We need 24 wheel bodies a year for a small robot that also slides sideways. Datum is the wheel's mid-plane, outward positive.

The rim carries 20 free rollers, each 2.8 mm wide and 9.4 mm across, with a tyre 11.5 mm across. They turn on one ring of 1.6 mm spring wire at radius 20.25, so the wheel runs at 52 mm. An 8 × 22 × 7 ball bearing sits from −4 to +3, put in from the inboard side and held by a 22 mm internal retaining ring. A washer 11 mm across and 3 mm thick clamps its inner ring from outside. A brass gear with a 26 mm bore occupies −11.5 to −7.

Worst load is 25 N on one wheel, with 0.37 N m from the gear. It runs indoors on carpet, and the whole wheel should stay within 6 mm outboard.

I turn the body from 6061 aluminium, mill the roller slots, then finish it on the lathe. The disc is 48 mm across and 11 mm wide, so the tyres stand 2 mm proud.

Twenty slots 3.2 mm wide give each roller 0.2 mm of side play on each face. They enter from the inboard side and end at radius 14.1, just clear of the 28 mm gear shoulder and 0.4 mm below the tyres. Near the bottom, a 1 mm skin stays at the outer face and ties the ribs together; further out the slots go through, because the tyres are wider than the disc.

A groove 1.85 mm wide with its floor at radius 19.45 seats the wire. The bearing seat is 21.99 mm for a light press. Its entry is 22.1 mm, because the gear, pressed on a 26.05 mm hub, squeezes that end.

The model, in CadQuery:

```python
"""Wheel body."""

import cadquery as cq

AXLE_Z = 26
WHEEL_D, WHEEL_W, WHEEL_EDGE = 48, 11, 0.8
ROLLERS = 20
TYRE_BORE, TYRE_CORD = 7.5, 2
RING_R = AXLE_Z - TYRE_BORE / 2 - TYRE_CORD
RING_WIRE = 1.6
RING_GROOVE_W = 1.85
SLOT_W, SLOT_END_R, NOTCH_END_R, FACE_SKIN = 3.2, 15.7, 17.3, 1
BEARING_W = 7
BEARING_Z, BEARING_SEAT, BEARING_MOUTH = -4, 21.99, 22.1  # an M7 seat; its mouth shrinks under the gear
CLIP_GROOVE_D = 23
CLIP_GROOVE_W = 1.1
HUB_D, HUB_SHOULDER_D, HUB_END = 26, 28, -11.5
RECESS_D, RELIEF_D, RELIEF_H = 14, 19, 0.4
PRESS = 0.05
GEAR_W = 4.5


def disc(d, z0, z1):
    return cq.Workplane("XY", origin=(0, 0, z0)).circle(d / 2).extrude(z1 - z0)


p = (
    disc(WHEEL_D, -WHEEL_W / 2, WHEEL_W / 2)
    .edges("%CIRCLE")
    .chamfer(WHEEL_EDGE)
    .union(disc(HUB_SHOULDER_D, HUB_END + GEAR_W, -WHEEL_W / 2))
    .union(disc(HUB_D + PRESS, HUB_END, HUB_END + GEAR_W).faces("<Z").edges().chamfer(0.4))
    .cut(disc(BEARING_SEAT, HUB_END, BEARING_Z + BEARING_W))  # seat of the 608 bearing
    .cut(disc(BEARING_MOUTH, HUB_END, BEARING_Z))
    .faces("<Z")
    .edges(cq.selectors.RadiusNthSelector(0))
    .chamfer(0.4)
    .cut(disc(CLIP_GROOVE_D, BEARING_Z - CLIP_GROOVE_W, BEARING_Z))
    .cut(disc(RELIEF_D, 0, BEARING_Z + BEARING_W + RELIEF_H))
    .cut(disc(RECESS_D, 0, WHEEL_W / 2))
)

ring_groove = (
    cq.Workplane("XY", origin=(0, 0, -RING_GROOVE_W / 2))
    .circle(WHEEL_D)
    .circle(RING_R - RING_WIRE / 2)
    .extrude(RING_GROOVE_W)
)
p = p.cut(ring_groove)

for end_r, depth in ((SLOT_END_R, WHEEL_W - FACE_SKIN), (NOTCH_END_R, WHEEL_W)):
    slots = (
        cq.Workplane("XY", origin=(0, 0, -WHEEL_W / 2))
        .polarArray(end_r + 5, 0, 360, ROLLERS)
        .slot2D(10 + SLOT_W, SLOT_W)
        .extrude(depth)
    )
    p = p.cut(slots)

result = p
```
